A carousel's hub is an 8 mm steel plate whose underside turns 82 mm above a fixed deck of 880 × 600 mm, centred on the axis, with three lobes that each carry a 146 mm wide arm bolted beneath. This part closes the side of that gap from one arm to the next, so that hands and overspray stay off the gear inside, 670 mm across its teeth, and it stiffens the lobes' edges, each loaded by a 15 kg chair or a person leaning with 400 N about 1.26 m from the axis. From the axis, with x along the first arm, the plate's edge runs in along y = −317, round a hollow of 192 mm radius centred on (668, −125), then round a 480 mm radius, and leaves at a tangent along the next arm, 120° on; the arms begin at x = 440 and their sides lie at y = −327 and −473 in their own frames, and a fixed hood inside reaches 442 mm from the axis. We need 90 a year.

I take one strip of 3 mm S235, laser-cut, rolled to the plate's outline and welded under it. At 72 mm deep it leaves 10 mm over the fixed deck, enough for a turning weldment.

But the skirt closes only the side. Beyond the deck's edge the gap is open from below, 176 mm wide at the middle of the long sides, where the gear's teeth overhang the deck by 35 mm: with the skirt alone, a hand can still reach them. So I ask the base's designer for fixed 3 mm sheets on all four sides, level with the deck's top, out to 530 mm radius, which the arms' inner corners pass at 548 mm. Of the hub plate's designer I ask a 3 mm floor in each lobe, flush with its skirts' lower edges and welded to them, from 500 mm radius out to the arm's end and round it, 3 mm clear of the arm so that it still slides in. Floor and sheets then overlap, with the same 10 mm between them. Only fingers pass that, and the teeth lie 141 mm inside the skirt. The carousel mustn't turn under power until both are on.

The depth does the stiffening. Standing on edge, the strip has 3 × 72³ / 12 = 93,000 mm⁴, while the lobe's 163 mm width of 8 mm plate has only about 7,000 mm⁴. So both ends run on along the arms instead of stopping at the hub, one of them as a 595 mm straight.

The outer face sits 1 mm inside the plate's edge round the hub and 5 mm inside it in the hollow. That leaves 2 and 3 mm beside the arms, so they still slide in between two skirts. Inside, the wall at 476 mm radius clears the fixed hood by 34 mm.

The model, in CadQuery:

```python
"""Hub skirt."""

import math
import cadquery as cq


def polar(radius, angle, about=(0, 0)):
    return about[0] + radius * math.cos(math.radians(angle)), about[1] + radius * math.sin(math.radians(angle))


CAROUSEL_TOP = 560
HUB_PLATE = 8
HUB_RADIUS = 480
HUB_COVE = (668, -125, 200)
SKIRT, SKIRT_INSET, SKIRT_BOTTOM, SKIRT_END = 3, 1, 480, 595


def course(knots, inset=0):
    """Lines (start, end) and arcs (start, middle, end) round circles (x, y, r); r > 0 turns left. inset moves the course to its left."""
    knots = [(k[0], k[1], (k[2] if len(k) > 2 else 0) - inset) for k in knots]
    runs = []
    for a, b in zip(knots, knots[1:]):
        heading = math.degrees(math.atan2(b[1] - a[1], b[0] - a[0]) + math.asin((a[2] - b[2]) / math.dist(a[:2], b[:2])))
        runs.append((polar(a[2], heading - 90, a), polar(b[2], heading - 90, b), heading, b))
    steps = []
    for k, (start, end, heading, knot) in enumerate(runs):
        steps.append((start, end))
        if knot[2] and k < len(runs) - 1:
            after = runs[k + 1]
            turn = (after[2] - heading) % 360 if knot[2] > 0 else -((heading - after[2]) % 360)
            steps.append((end, polar(knot[2], heading - 90 + turn / 2, knot), after[0]))
    return steps


def strip(knots, thickness, inset=0):
    """The section of a bent sheet that lies to the left of an open course."""
    right, left = course(knots, inset), [s[::-1] for s in course(knots, inset + thickness)[::-1]]
    section = cq.Workplane("XY").moveTo(*right[0][0])
    for step in [*right, (right[-1][-1], left[0][0]), *left]:
        section = section.lineTo(*step[1]) if len(step) == 2 else section.threePointArc(*step[1:])
    return section.close()


def turned_by(knots, angle):
    return [(*polar(math.hypot(k[0], k[1]), math.degrees(math.atan2(k[1], k[0])) + angle), *k[2:]) for k in knots]


SKIRT_COURSE = [(HUB_COVE[0] + 12, HUB_COVE[1] - HUB_COVE[2] + 4), (*HUB_COVE[:2], 4 - HUB_COVE[2]), (0, 0, HUB_RADIUS), *turned_by([(SKIRT_END, -HUB_RADIUS)], 120)]

skirt = strip(SKIRT_COURSE, SKIRT, SKIRT_INSET).extrude(CAROUSEL_TOP - HUB_PLATE - SKIRT_BOTTOM)

result = skirt
```
